Driving half of a slip clutch in a cat toy ball. It should carry 5 mN·m and let go at about 10, so that a twist by hand can't overload the gearbox.
- Shaft: steel, 2 mm, 1.5 mm over its flat, 3.6 mm long from the gearbox's face. A bush stands 0.4 mm proud of that face.
- Fixed stop: 3.9 mm from the gearbox's face.
- Driven half: two sprung noses of radius 0.6 mm, on opposite sides, their centres 3.15 mm off the axis at rest. They span 0.6 to 2.4 mm from the gearbox's face. Each pushes back with about 3 N when moved out by 0.4 mm.
- The driven half slides on blind, from the shaft's free end, at any angle.
- Turns at 140 rpm, both ways, dry.
- Pressed on by hand tool; it must not crack or creep loose.
- 300,000 a year.

Clicking over acetal or steel springs without grease wants a tough plastic, so this is PA6, injection moulded.

Twelve teeth put valleys exactly opposite each other, which two opposed noses need. The tips lie at radius 3.1 and the valleys at 2.45, both rounded by 0.25 mm. The rounded tip stands at 2.97, so a nose moves out 2.97 + 0.6 − 3.15 = 0.42 mm to pass. With 3 N on each nose that gives a slip torque of about 10 mN·m, to be confirmed on samples. The flanks are the same on both sides, so it slips alike both ways.

The free end tapers to radius 2.4. The noses reach in to 2.55, so the end enters between them and spreads them.

The bore is 2.1 mm round, with a flat to match the shaft. Two small ribs opposite the flat crush by 0.1 mm and press the shaft against it, which grips without stretching the whole hub. The wheel is 2.8 mm long and stands 0.2 mm off the bush.

The model, in FreeCAD:

```python
"""Star wheel, on the Z axis. The gearbox's face lies at z = -14, and the shaft's free end points to -Z."""

import math
import FreeCAD as App
import Part
from FreeCAD import Vector

LEAD_IN = 0.3
CLEAR = 0.1
CRUSH = 0.1
CAN_LENGTH = 11
MOTOR_Z = 3
GEARBOX = (12, 10, 6)
BUSH_LENGTH = 0.4
SHAFT_D = 2
SHAFT_FLAT = 1.5
STAR_TEETH, STAR_R, STAR_ROOT_R, STAR_ROUND, STAR_LENGTH, STAR_LEAD = 12, 3.1, 2.45, 0.25, 2.8, 0.7
HUB_PLAY, BORE_PLAY = 0.2, 0.1
BORE_RIB_ANGLES, BORE_RIB_D = (215, 325), 0.5  # crush ribs that press the shaft onto its flat without stretching the hub


def polar(radius, angle):
    return radius * math.cos(math.radians(angle)), radius * math.sin(math.radians(angle))


def rounded_polygon(points, radius):
    """A closed wire through the points, with every corner rounded."""
    arcs = []
    for k, point in enumerate(points):
        to_last = (points[k - 1] - point).normalize()
        to_next = (points[(k + 1) % len(points)] - point).normalize()
        half = to_last.getAngle(to_next) / 2
        setback = radius / math.tan(half)
        middle = point + (to_last + to_next).normalize() * (radius / math.sin(half) - radius)
        arcs.append((point + to_last * setback, middle, point + to_next * setback))
    edges = []
    for k, arc in enumerate(arcs):
        edges.append(Part.Arc(*arc).toShape())
        edges.append(Part.makeLine(arc[2], arcs[(k + 1) % len(arcs)][0]))
    return Part.Wire(edges)


GEARBOX_Z = MOTOR_Z - CAN_LENGTH
FACE_Z = GEARBOX_Z - GEARBOX[2]
HUB_Z = FACE_Z - BUSH_LENGTH - HUB_PLAY


def shaft_outline(z, play=0.0):
    """The output shaft's section with its flat; play widens only the round."""
    radius = (SHAFT_D + play) / 2
    flat_y = SHAFT_FLAT - SHAFT_D / 2
    flat_x = math.sqrt(radius**2 - flat_y**2)
    left, right = Vector(-flat_x, flat_y, z), Vector(flat_x, flat_y, z)
    arc = Part.Arc(left, Vector(0, -radius, z), right).toShape()
    return Part.Face(Part.Wire([arc, Part.makeLine(right, left)]))


end_z, rib_z = HUB_Z - STAR_LENGTH, HUB_Z - 2 * LEAD_IN
corners = [
    Vector(*polar(STAR_R if k % 2 else STAR_ROOT_R, k * 180 / STAR_TEETH), end_z) for k in range(2 * STAR_TEETH)
]
star = Part.Face(rounded_polygon(corners, STAR_ROUND)).extrude(Vector(0, 0, STAR_LENGTH))
star = star.cut(shaft_outline(end_z, BORE_PLAY).extrude(Vector(0, 0, STAR_LENGTH)))
bore_edges = [
    e
    for e in star.Edges
    if all(abs(v.Z - HUB_Z) < 1e-4 and math.hypot(v.X, v.Y) < SHAFT_D for v in e.Vertexes)
]
star = star.makeChamfer(LEAD_IN, bore_edges)

# Its tapered end spreads the driven half's noses
taper = Part.Face(
    Part.makePolygon(
        [
            Vector(STAR_R - STAR_LEAD, 0, end_z),
            Vector(STAR_R, 0, end_z),
            Vector(STAR_R, 0, end_z + STAR_LEAD),
            Vector(STAR_R - STAR_LEAD, 0, end_z),
        ]
    )
)
star = star.cut(taper.revolve(Vector(0, 0, 0), Vector(0, 0, 1), 360))

rib_x = (SHAFT_D + BORE_RIB_D) / 2 - CRUSH
rib = Part.makeCylinder(BORE_RIB_D / 2, rib_z - end_z, Vector(rib_x, 0, end_z))
rib = rib.fuse(Part.makeCone(BORE_RIB_D / 2, CLEAR / 2, LEAD_IN, Vector(rib_x, 0, rib_z)))
for angle in BORE_RIB_ANGLES:
    star = star.fuse(rib.rotated(Vector(0, 0, 0), Vector(0, 0, 1), angle))

result = star.removeSplitter()
Part.show(result)
```
